A square control cabinet, 757 mm across its frame, needs an upright at each corner, 240 a year, to carry a robot arm's weight from the top plate to the castors. Measured from the floor plate's upper face, the top plate's underside is at 662 mm; 40 mm high rails butt against the upright's two inner faces at foot and head, and a 1.5 mm panel lies on each outer face, held by M6 screws 20 mm from the corner at heights of 20, 331 and 646 mm. One corner may take 1.8 kN, and the panels come off for service from outside, with no access behind the threads.

The load is small, so joints and threads decide the section. I saw the post from 40 × 40 × 3 mm square steel tube, 662 long, which is as wide as the rails and welds flush with them. Even with two 9 mm holes at one height, about 380 mm² of steel is left: 1,800 N / 380 mm² is under 5 MPa.

A 3 mm wall is too thin for a good M6 thread, and nobody can reach a nut inside. Each outer face therefore has three 9 mm holes, lightly countersunk, for blind rivet nuts. The holes lie on the face's middle line, 20 mm from the corner. The nuts go in 14.5 mm deep and stop 5.5 mm short of the tube's centre, so two at the same height on neighbouring faces clear each other.

CAD program (build123d, mm):

```python
"""Post."""

import math
from collections import namedtuple
from build123d import *

Holes = namedtuple("Holes", "face points d depth kind fine", defaults=[0])  # kind: clear, sunk (countersunk), flat, blind, ream, socket (reamed blind), tap (blind, depth of thread) or thread (through); fine: a fine pitch
Recess = namedtuple("Recess", "floor d height lead", defaults=[0])  # round, from its floor up; lead: chamfer at its mouth
Pocket = namedtuple("Pocket", "floor w h r height")
PITCH = {3: 0.5, 4: 0.7, 5: 0.8, 6: 1, 8: 1.25, 10: 1.5, 12: 1.75, 14: 1.5, 16: 2}  # M14 is a fine thread
TAP_DRILL = {3: 2.5, 4: 3.3, 5: 4.2, 6: 5, 8: 6.8, 10: 8.5, 12: 10.2, 14: 12.5, 16: 14}
DRILL_POINT, RUN_OUT, SINK = 140, 3, 0.6  # point angle; pitches of plain hole under a blind thread; depth of countersinks
X, Y, Z = Vector(1, 0, 0), Vector(0, 1, 0), Vector(0, 0, 1)


def face(x, y, z, out=Z):
    """The plane through a point that looks out of the metal."""
    return Plane((x, y, z), x_dir=Y if abs(Vector(out).X) > 0.9 else X, z_dir=out)


CABINET_H = 675
FLOOR_T = 5
TOP_T = 8
TUBE = 40
TUBE_WALL = 3
TUBE_R = 4
POST_L = CABINET_H - FLOOR_T - TOP_T
PANEL_ROWS = (TUBE / 2, POST_L / 2, POST_L - 16)  # screws, from the foot of a post
RIVET_NUT = (9, 14.5, 6.5)
POST_HOLES = [Holes(on, [(0, z) for z in PANEL_ROWS], RIVET_NUT[0], TUBE_WALL, "sunk") for on in (face(0, -TUBE / 2, 0, -Y), face(TUBE / 2, 0, 0, X))]


def outline(points, at=Plane.XY):
    return at * Face(Wire.make_polygon([Vector(*p) for p in points]))


def spun(profile, at=Plane.XY):
    """The solid of a profile of (radius, height) about the plane's z."""
    return at * Solid.revolve(outline(profile, Plane.XZ), 360, Axis.Z)


def turned(profile, at=Plane.XY, mode=Mode.ADD):
    revolve(at * outline(profile, Plane.XZ), Axis(at.origin, at.z_dir), mode=mode)


def steps(*rows, bore=()):
    """A profile from steps of (diameter, from, to), outside and inside, each listed upward; a fourth figure ends a cone."""
    def side(rows):
        return [p for d, a, b, *end in rows for p in ((d / 2, a), ((end[0] if end else d) / 2, b))]
    points = side(rows) + (side(bore) or [(0, rows[0][1]), (0, rows[-1][2])])[::-1]
    return [p for k, p in enumerate(points) if p != points[k - 1]]


def drilled_depth(holes):
    return holes.depth + RUN_OUT * PITCH[holes.d] if holes.kind == "tap" else holes.depth


def cut(*features):
    """Takes holes, recesses and pockets out of the piece that is being built."""
    for f in features:
        if isinstance(f, Pocket):
            with BuildSketch(f.floor) as sketch:
                RectangleRounded(f.w, f.h, f.r)
            extrude(sketch.sketch, f.height, mode=Mode.SUBTRACT)
        elif isinstance(f, Recess):
            mouth = [(f.d, f.height - f.lead, f.height, f.d + 2 * f.lead), (f.d + 2 * f.lead, f.height, f.height + 0.2)] if f.lead else []
            turned(steps((f.d, 0, f.height - f.lead), *mouth), f.floor, Mode.SUBTRACT)
        else:
            profile = steps((f.d, -f.depth, 0))
            if f.kind == "sunk":
                profile = steps((f.d, -f.depth, -SINK), (f.d, -SINK, 0, f.d + 2 * SINK))
            if f.kind in ("blind", "socket"):
                profile = [(0, -f.depth - f.d / 2 / math.tan(math.radians(DRILL_POINT / 2))), *profile[:2], (0, 0)]
            if f.kind == "tap":
                r, deep = TAP_DRILL[f.d] / 2, drilled_depth(f)
                profile = [(0, -deep - r / math.tan(math.radians(DRILL_POINT / 2))), (r, -deep), (r, -f.depth), *profile[:2], (0, 0)]
            add([at * spun(profile) for at in places(f)], mode=Mode.SUBTRACT)


def places(holes, lift=0, on=Location()):
    """Where the screws of a set of holes stand, so far above its face."""
    return [on * holes.face.location * Pos(x, y, lift) for x, y in holes.points]


def box_tube(at, w, h, wall, r, length):
    with BuildSketch(at) as section:
        RectangleRounded(w, h, r)
        RectangleRounded(w - 2 * wall, h - 2 * wall, r - wall, mode=Mode.SUBTRACT)
    extrude(section.sketch, length)


with BuildPart() as post:
    box_tube(Plane.XY, TUBE, TUBE, TUBE_WALL, TUBE_R, POST_L)
    cut(*POST_HOLES)

result = post.part
```
